- Cross wall in a pallet truck's welded chassis, between the battery and the mast. It makes a stiff box of floor, sides and mast foot.
- Sizes are from the truck's centreline and the ground. Floor plate top: 90. Side plates' inner faces: 387 each side.
- A lid lies on top. Its underside is flat at 819 out to 250, then falls to 787 at 364 and 747 at 387. M5 x 12 lid screws come down through 3 mm of lid at 190 and 230, both sides.
- The mast's anchor beam butts against the mast side, 709 to 749 high. Its chains pull it up with 21 kN at most.
- The battery stands 19.5 from the beam's edge. Above it, shelves and a stop bar are welded to the wall's battery side and need only a flat face.
- Two Ø13 hoses pass at 314 and 360 on the right, 424 high. Cables pass on both sides, 343 to 375 out and 540 to 572 high.
- Indoors, dry. 200 a year.

The wall closes a box, so it is one flat plate with the outline of floor, sides and lid, welded to floor and sides. Even if it took the whole chain pull, 21 kN over the 669 x 15 mm between the cable notches is only 2 MPa of tension, so plain S235 will do.

The lid screws decide the thickness. Tapped straight into the top edge they need no brackets, and in 15 mm an M5 thread keeps 5 mm of steel on each side. That also leaves 4.5 mm to the battery. The threads are 11 deep for the 9 mm of screw that arrives.

Hoses and cables run close to the side plates, so their ways are notches open to the edge, which the side plates close. The cable notches are 50 high, one on each side. The hose notch is 36 high and on the right only.

Laser cutting gives the sloped top and the notches in one pass; only the four threads are added. Powder coat keeps rust off.

CAD program (OpenSCAD, mm):

```openscad
// Rear bulkhead.

$fn = 96;

eps = 0.01;

PITCH = 0.8;  // M5, ISO 261 coarse
TAP_DRILL = 4.2;

HALF = 395;
SIDE_T = 8;
INNER = HALF - SIDE_T;
BASE_Z = 70;
BASE_T = 20;
BASE_TOP = BASE_Z + BASE_T;
REAR_WALL_T = 15;
SIDE_TOP = 741;
LID_T = 3;
LID_LINE = [[HALF - 2, SIDE_TOP + 2], [366, 790], [250, 822]];
LID_TOP = LID_LINE[2].y;
LID_SCREWS = [190, 230];
HOSE_WAY = [330, 424];
LOOM_Z = 560;
PUMP_X = 302;
PUMP_PORTS = [12, 38];
CYL_D = 55;
CYL_X = INNER - CYL_D / 2;
CORNER_R = 4;

// The unit normal to the left of the line from a to b.
function left(a, b) = [a.y - b.y, b.x - a.x] / norm(b - a);

// An open line of corners moved d to its left.
function shifted(p, d) =
    let (last = len(p) - 1,
         normals = [for (i = [0 : last - 1]) left(p[i], p[i + 1])])
    [for (i = [0 : last])
        let (m = normals[max(i - 1, 0)], n = normals[min(i, last - 1)])
        p[i] + (m + n) * d / (1 + m * n)];

// A round-ended slot between two centres.
module slot(a, b, width) {
    hull()
        for (p = [a, b])
            translate(p) circle(d = width);
}

// Blind threads, with the core hole three pitches deeper and the drill's point.
module tap(d, depth) {
    core = TAP_DRILL / 2;
    deep = depth + 3 * PITCH;
    rotate([180, 0, 0])
        rotate_extrude()
            polygon([
                [0, -eps], [d / 2, -eps], [d / 2, depth], [core, depth],
                [core, deep], [0, deep + core / tan(59)]
            ]);
}

// As wide as the chassis, with the lid's shape on top.
module bulkhead_face() {
    lid = concat(LID_LINE, [[0, LID_TOP]]);
    under = shifted(lid, LID_T);
    centres = shifted(lid, LID_T + CORNER_R);
    shoulder = lookup(INNER, [under[1], under[0]]);
    hull() {
        polygon([
            [-INNER, BASE_TOP], [INNER, BASE_TOP],
            [INNER, shoulder], [-INNER, shoulder]
        ]);
        for (s = [-1, 1], i = [1, 2])
            translate([s * centres[i].x, centres[i].y]) circle(r = CORNER_R);
    }
}

difference() {
    rotate([90, 0, 0])
        linear_extrude(REAR_WALL_T)
            difference() {
                bulkhead_face();
                // ways for hoses and cables
                for (s = [-1, 1])
                    slot([s * CYL_X, LOOM_Z], [s * 500, LOOM_Z], 50);
                slot([PUMP_X + PUMP_PORTS[0], HOSE_WAY[1]], [500, HOSE_WAY[1]], 36);
            }
    for (s = [-1, 1], x = LID_SCREWS)
        translate([s * x, -REAR_WALL_T / 2, LID_TOP - LID_T]) tap(5, 11);
}
```
